- Housing at the end of a quadcopter's arm; it joins arm, rotor motor, driver board and landing leg. Datum: where arm and rotor axes cross; z up, x outward.
- Arm: 24 mm tube, ending at x = -2, with a 2 mm pin from below at x = -12. Wires come out of it.
- Motor plate: 42.8 mm across, 4.5 mm thick, underside at z = 16.5. The motor's bell turns from z = 21.6 up. Its 4 mm shaft, with a 7 mm clip, comes through the plate and ends at z = 14.3.
- Bottom cover: joins at z = -18 with a 42.7 mm spigot, 2.5 mm high.
- Two M3 screws at y = ±17 clamp cover, housing and motor plate through 4.5 mm metal sleeves.
- Upright board, 1.6 mm thick and 39 mm wide, with one face at x = 5 and shoulders at z = -13.
- Signal light: 4 mm stem, 5 mm head, facing outward at z = 3.
- Loads: 12 N up, 0.35 N m of motor torque, 73 N at a foot 79 mm outboard.
- Outdoors. 400 a year.

So many interfaces meet here from different directions that a moulding tool would need several slides. Laser-sintered PA12 makes the housing in one piece with no tool, which suits 400 a year.

The skin is a 46 mm cylinder with a 1.5 mm wall. Inside, a socket of 24.3 mm bore and 2.5 mm wall takes the glued arm tube. Its end wall stops the tube and has a 20 mm opening for the wires. Webs tie the socket to two 7.6 mm columns for the screws.

The columns are bored 4.8 mm for the metal sleeves, so the screws tighten on metal and creep in the nylon cannot slacken them.

A 1.5 mm ledge carries the motor plate's edge. Two side rails hold the board in 1.9 mm slots with a floor at z = -13, so it drops in from above and the motor plate closes it in. The light has a stepped seat in the outer wall.

The part in FreeCAD (millimetres):

```python
"""Pod."""

import FreeCAD as App
import Part
from FreeCAD import Vector

ARM = 245  # fold axis to rotor axis
GLUE_GAP = 0.3  # in sintered sockets
ROOT_NOSE = 13
TUBE_L = 230
TUBE_TIP_D = 24
DOWEL_D = 2
DOWEL_AT = (15, 220)  # along the tube
POD_D = 46
POD_WALL = 1.5
POD_TOP = 21
POD_BOTTOM = -18
POD_BORE = POD_D - 2 * POD_WALL
SPIGOT_H = 2.5
POD_SCREW_V = 17
COLUMN_D = 7.6
ARM_SOCKET_WALL = 2.5
POD_SLEEVE_D = 4.5
WINDOW_D, WINDOW_L, WINDOW_HEAD_D, WINDOW_SINK = 4, 2, 5, 0.3
POD_LIGHT_Z = 3
BOARD_T = 1.6
DRIVER_U = 5
DRIVER_HALF = [(19.5, 16.2), (19.5, -13), (17.9, -13), (17.9, -23), (10, -38)]
SEAT_T = 4.5
MOTOR_Z = POD_TOP - SEAT_T
SHAFT_END = -2.2

X = Vector(1, 0, 0)
Z = Vector(0, 0, 1)


def pillar(d, z0, z1, at=Vector(0, 0, 0), way=Z):
    """A round boss from z0 to z1 along way, measured from a point."""
    return Part.makeCylinder(d / 2, z1 - z0, at + way * z0, way)


def block(xs, ys, zs):
    """A pad or pocket between two values on each axis."""
    corner = Vector(min(xs), min(ys), min(zs))
    return Part.makeBox(*(abs(b - a) for a, b in (xs, ys, zs)), corner)


def both(size):
    return -size / 2, size / 2


TUBE_END_U = ROOT_NOSE + TUBE_L - ARM
POD_DOWEL_U = ROOT_NOSE + DOWEL_AT[1] - ARM
POD_SCREWS = [Vector(0, POD_SCREW_V, 0), Vector(0, -POD_SCREW_V, 0)]
POD_LIGHT = Vector(POD_D / 2 - WINDOW_SINK, 0, POD_LIGHT_Z)


def window_seat(at, way):
    return [
        pillar(WINDOW_D + GLUE_GAP, -WINDOW_L - 1, 0, at, way),
        pillar(WINDOW_HEAD_D + GLUE_GAP, 0, 2, at, way),
    ]


socket_d = TUBE_TIP_D + GLUE_GAP
dowel = Vector(POD_DOWEL_U, 0, 0)

pod = pillar(POD_D, POD_BOTTOM, POD_TOP).cut(pillar(POD_BORE, POD_BOTTOM, POD_TOP))

# ledge for the motor seat
ledge = pillar(POD_D, MOTOR_Z - 1.5, MOTOR_Z).cut(pillar(POD_BORE - 3, MOTOR_Z - 1.5, MOTOR_Z))
fittings = [
    pillar(socket_d + 2 * ARM_SOCKET_WALL, -POD_D / 2, TUBE_END_U + POD_WALL, way=X),
    block((-POD_D / 2, TUBE_END_U + POD_WALL), both(2 * POD_SCREW_V + COLUMN_D), both(ARM_SOCKET_WALL)),  # webs from the socket to the columns
    pillar(6, -TUBE_TIP_D / 2 - 3, 0, dowel),
]
for p in POD_SCREWS:
    fittings.append(pillar(COLUMN_D, POD_BOTTOM + SPIGOT_H + 0.1, MOTOR_Z, p))
for s in (1, -1):
    fittings.append(block((-1, DRIVER_U + BOARD_T + 1.6), (s * 18.2, s * POD_D / 2), (POD_BOTTOM + SPIGOT_H + 0.1, MOTOR_Z)))
inside = ledge.multiFuse(fittings).removeSplitter()
inside = inside.common(pillar(POD_BORE + POD_WALL, POD_BOTTOM, POD_TOP))
pod = pod.fuse(inside).removeSplitter()

cuts = [
    block((DRIVER_U - 0.15, DRIVER_U + BOARD_T + 0.15), both(2 * DRIVER_HALF[0][0] + 0.4), (DRIVER_HALF[1][1], MOTOR_Z)),
    pillar(socket_d, -POD_D, TUBE_END_U, way=X),
    pillar(TUBE_TIP_D - 4, TUBE_END_U, TUBE_END_U + POD_WALL, way=X),
    pillar(8, MOTOR_Z + SHAFT_END - 0.8, MOTOR_Z),  # room for the shaft's end
    pillar(DOWEL_D + GLUE_GAP, POD_BOTTOM, 0, dowel),
]
for p in POD_SCREWS:
    cuts.append(pillar(POD_SLEEVE_D + 0.3, POD_BOTTOM, POD_TOP, p))
cuts += window_seat(POD_LIGHT, X)
for c in cuts:
    pod = pod.cut(c)

result = pod.removeSplitter()
Part.show(result)
```
